A robot's elbow housing is open on its left side for fitting the elbow's motor and reaching the leads inside. This lid closes it.

Coordinates in mm: x forward, z up, y outward; the housing's milled rim lies at y 104.

- The rim's outline spans x −133 to 135 and z −216 to 128. Below z −120 its front steps back to x 113.
- M6 threads, 14 deep, at (x, z): (121, 113), (20, 114), (−94, 111), (−118, 0), (−86, −126), (0, −202), (92, −199), (121, −84).
- A 1 mm rubber gasket between rim and lid is to be squeezed to 0.8.
- A motor and the bend of its leads stand out of the housing to y 155.
- Coolant spray and chips; IP67.
- Fitters open it for service, so nothing should catch cables or sleeves.
- Yearly need: 1,500.

The lid must be deep, light and flat at its rim. Sand-cast aluminium A356 gives the curved outline and the depth in one piece, and only the rim and a few holes need cutting.

The roof is 5 mm thick with its inside at y 171, which leaves 16 mm over the motor's leads. The depth also helps the seal: the two screws at the front are 197 mm apart, and the side wall, over 60 mm high, keeps the rim from bowing between them.

The screws sit at the bottom of wells in cast posts, with their heads at y 117. M6 × 25 screws then do, with 12 mm in the thread, and no head stands out to catch a sleeve.

The outer walls have 2° of draft and an 8 mm edge, so the pattern draws cleanly and coolant runs off.

CAD program (FreeCAD, mm):

```python
"""Housing cover."""

import math
import FreeCAD as App
import Part
from FreeCAD import Vector

ELBOW_RISE = 115
ELBOW = (0, -ELBOW_RISE)
STOCK = 3  # machining stock on castings
CLEARANCE = {3: 3.4, 4: 4.5, 5: 5.5, 6: 6.6, 8: 9, 10: 11, 12: 13.5, 16: 18.5}
COUNTERBORE = {3: 6.5, 4: 8, 5: 10, 6: 11, 8: 15, 10: 18, 12: 20, 16: 36}
DRILL_POINT = 140
GASKET_GAP = 0.8
DRAFT = math.tan(math.radians(2))


def polar(radius, angle, at=(0, 0)):
    return Vector(at[0] + radius * math.cos(math.radians(angle)), at[1] + radius * math.sin(math.radians(angle)), 0)


def disc(radius, at=(0, 0)):
    return Part.Wire([Part.Circle(Vector(at[0], at[1], 0), Vector(0, 0, 1), radius).toShape()])


def outline(corners, inset=0):
    """A wire round the corners, each given as (u, v, radius); a hollow corner has a negative radius."""
    corners = [(u, v, r - inset) for u, v, r in corners]
    pairs = list(zip(corners, corners[1:] + corners[:1]))
    normals = [math.degrees(math.atan2(b[1] - a[1], b[0] - a[0]) - math.acos((a[2] - b[2]) / math.dist(a[:2], b[:2]))) for a, b in pairs]
    edges = []
    for k, (a, b) in enumerate(pairs):
        sweep = (normals[k] - normals[k - 1]) % 360 - (360 if a[2] < 0 else 0)
        edges.append(Part.Arc(*(polar(a[2], normals[k - 1] + sweep * part, a) for part in (0, 0.5, 1))).toShape())
        edges.append(Part.LineSegment(polar(a[2], normals[k], a), polar(b[2], normals[k], b)).toShape())
    return Part.Wire(edges)


def section(wire, level):
    """The wire stood upright, at a level along Y."""
    place = App.Placement(Vector(0, level, 0), App.Rotation(Vector(1, 0, 0), 90))
    return wire.transformed(place.toMatrix())


def blend(rows):
    """A ruled loft through wires, each given as (level, wire)."""
    return Part.makeLoft([section(wire, level) for level, wire in rows], True, True)


def soften(solid, radius, level):
    """Blends the edges that lie at a level along Y."""
    return solid.makeFillet(radius, [e for e in solid.Edges if abs(e.CenterOfMass.y - level) < 0.01])


HOUSING_FRONT = 135
HOUSING_LEFT = 104
ENTRY_FACE = 107
COVER_OUTSIDE, COVER_SEAT = 176, 117
COVER_SCREWS = [(121, 113), (20, 114), (-94, 111), (-118, 0), (-86, -126), (0, -202), (92, -199), (121, -84)]


def housing_outline(inset, front, entry, brow=12):
    """The side view: a flat top, a rounded back, the bulge round the elbow, and two faces in front."""
    r = 12
    return [(front - brow, 128 - brow - inset, brow), (-84, 100, 28 - min(inset, 22)), (-10, 0, 123 - inset), (*ELBOW, 101 - inset),
            (entry - r, -216 + r + inset, r), (entry + 6, -126 + inset, -6), (front - r, -120 + r + inset, r)]


COVER_FACE = HOUSING_LEFT + GASKET_GAP
COVER_SEAM = 46


def cover_mouth():
    """The mouth of the room, 7 mm inside its edge all round, clear of the screw bosses."""
    mouth = Part.Face(outline(housing_outline(6, HOUSING_FRONT - 5, ENTRY_FACE), 7))
    bosses = []
    for u, v in COVER_SCREWS:
        # the circle starts on the side away from the room, so that its arc in the mouth stays whole
        outward = math.degrees(math.atan2(v + 50, u))
        bosses.append(Part.Face(disc(10 + 7, (u, v))).rotated(Vector(u, v, 0), Vector(0, 0, 1), outward))
    return mouth.cut(bosses).Faces[0]


def cover_skin():
    start = COVER_FACE - STOCK
    corners = housing_outline(0, HOUSING_FRONT + 1, ENTRY_FACE + 6)
    skin = blend([(start, outline(corners)), (COVER_OUTSIDE, outline(corners, (COVER_OUTSIDE - start) * DRAFT))])
    skin = soften(skin, 8, COVER_OUTSIDE)
    seam = blend([(COVER_SEAT, disc(1.8, (HOUSING_FRONT + 1.2, COVER_SEAM))), (COVER_OUTSIDE, disc(2.6, (HOUSING_FRONT - 0.4, COVER_SEAM)))])
    return skin.cut(seam)


def cover_room():
    start, end = COVER_FACE - STOCK, COVER_OUTSIDE - 5
    mouth = cover_mouth()
    wide = mouth.makeOffset2D(7).Faces[0].OuterWire
    narrow = mouth.makeOffset2D(7 - (end - start) * DRAFT).Faces[0].OuterWire
    return soften(blend([(start, wide), (end, narrow)]), 3, end)


cover = cover_skin().cut(cover_room())

# rim
cover = cover.cut(Part.makeBox(290, 2 * STOCK, 357, Vector(-140, COVER_FACE - 2 * STOCK, -222)))

# screw holes, counterbored from the outside
for x, z in COVER_SCREWS:
    drill = Part.makeCylinder(CLEARANCE[6] / 2, COVER_SEAT - COVER_FACE + STOCK + 1, Vector(x, COVER_FACE - STOCK, z), Vector(0, 1, 0))
    sink = Part.makeCylinder(COUNTERBORE[6] / 2, COVER_OUTSIDE - COVER_SEAT + 1, Vector(x, COVER_SEAT, z), Vector(0, 1, 0))
    cover = cover.cut(drill).cut(sink)

# dimple in the front
d, depth = 5, 2
dimple = Part.makeCylinder(d / 2, depth, Vector(HOUSING_FRONT + 0.5, 135, 91), Vector(-1, 0, 0))
point = Part.makeCone(d / 2, 0, d / 2 / math.tan(math.radians(DRILL_POINT / 2)), Vector(HOUSING_FRONT + 0.5 - depth, 135, 91), Vector(-1, 0, 0))
cover = cover.cut(dimple.fuse(point))

result = cover
Part.show(result)
```
